Two of these in each ladder, 40,000 a year in all, carry the folding rear frame on the front rails, one on each side. Each sits on the rear flange of a front rail, 22 mm wide and 1.3 mm thick, and holds the 5 mm end of a steel pivot pin whose axis runs level, 13 mm behind the flange; the rear rail's web turns on the pin with its inner face 4.1 mm outside the front rail's web. The rear rail also has a flange that passes behind the pin, 15.4 mm from its axis and up to 31 mm above it, and swings from nearly parallel with the front rail to 32.5° open. With a user on the top step each pin carries about 290 N.

A right-angle bracket puts the pin behind the flange with one bend. At 40,000 a year it suits a progressive die, in 2.5 mm 5052-H32 sheet, with tumbling to take off the burrs. It is symmetrical about the pin's height, so one shape serves both sides.

The base is 22 x 50 mm and takes two blind rivets 32 mm apart. The pin's 290 N at 13 mm gives 3.8 N m, which adds only about 120 N to each rivet.

The leg tapers to a rounded nose, 16 mm wide and 24 mm from the flange. A square leg of full width would reach 22.7 mm towards the rear rail's flange when the ladder is open, and that flange is only 15.4 mm away. The 5.1 mm pin hole and the 5 mm rivet holes keep over two sheet thicknesses from the bend, so that bending does not distort them.

The part in OpenSCAD (millimetres):

```openscad
// Hinge bracket. The base lies on z = 0, the leg stands up from x = 0; one shape serves both sides.

$fn = 96;

RIVET_LINE = 13; // from the leg's outer face, which stands 1.7 outside the front rail's web, to the rivets
HINGE_BACK = 13;
BRACKET_T = 2.5;
BRACKET_BEND_R = 2.5;
BRACKET_LENGTH = 50;
BRACKET_BASE = 22;
BRACKET_CORNER_R = 3;
BRACKET_RIVETS = 32;
BRACKET_LEG = 24;
BRACKET_NOSE = 16;
BRACKET_NOSE_R = 8;
BLIND_HOLE = 5;
TAIL_HOLE = 5.1;

bend = BRACKET_BEND_R + BRACKET_T;
end = BRACKET_LENGTH / 2;
eps = 0.01;

// arc about the centre of the bend
function bend_arc(r, from, to, steps = $fn / 4) = [
    for (i = [0 : steps])
        let (a = from + (to - from) * i / steps)
            [-bend + r * cos(a), bend + r * sin(a)]
];

// waste outside a rounded corner at the origin
module corner(r) {
    difference() {
        translate([-eps, -eps]) square(r + eps);
        translate([r, r]) circle(r);
    }
}

// base and bend
module base() {
    difference() {
        rotate([90, 0, 0])
            linear_extrude(BRACKET_LENGTH, center = true)
                polygon(concat(
                    [[-BRACKET_BASE, 0]],
                    bend_arc(bend, -90, 0),
                    bend_arc(BRACKET_BEND_R, 0, -90),
                    [[-BRACKET_BASE, BRACKET_T]]
                ));

        for (side = [0, 1])
            mirror([0, side, 0]) {
                translate([-BRACKET_BASE, -end, -eps])
                    linear_extrude(BRACKET_T + 2 * eps)
                        corner(BRACKET_CORNER_R);
                translate([-RIVET_LINE, -BRACKET_RIVETS / 2, -eps])
                    cylinder(d = BLIND_HOLE, h = BRACKET_T + 2 * eps);
            }
    }
}

// leg
module leg() {
    slope = atan2(BRACKET_LEG - bend, end - BRACKET_NOSE / 2);
    nose_y = BRACKET_NOSE / 2 - BRACKET_NOSE_R * tan(slope / 2);

    difference() {
        translate([-BRACKET_T, 0, 0])
            rotate([90, 0, 90])
                linear_extrude(BRACKET_T)
                    hull() {
                        polygon([[-end, bend], [end, bend], [0, BRACKET_LEG - BRACKET_NOSE_R]]);
                        for (y = [-nose_y, nose_y])
                            translate([y, BRACKET_LEG - BRACKET_NOSE_R])
                                circle(BRACKET_NOSE_R);
                    }

        translate([-BRACKET_T - eps, 0, HINGE_BACK])
            rotate([90, 0, 90])
                cylinder(d = TAIL_HOLE, h = BRACKET_T + 2 * eps);
    }
}

union() {
    base();
    leg();
}
```
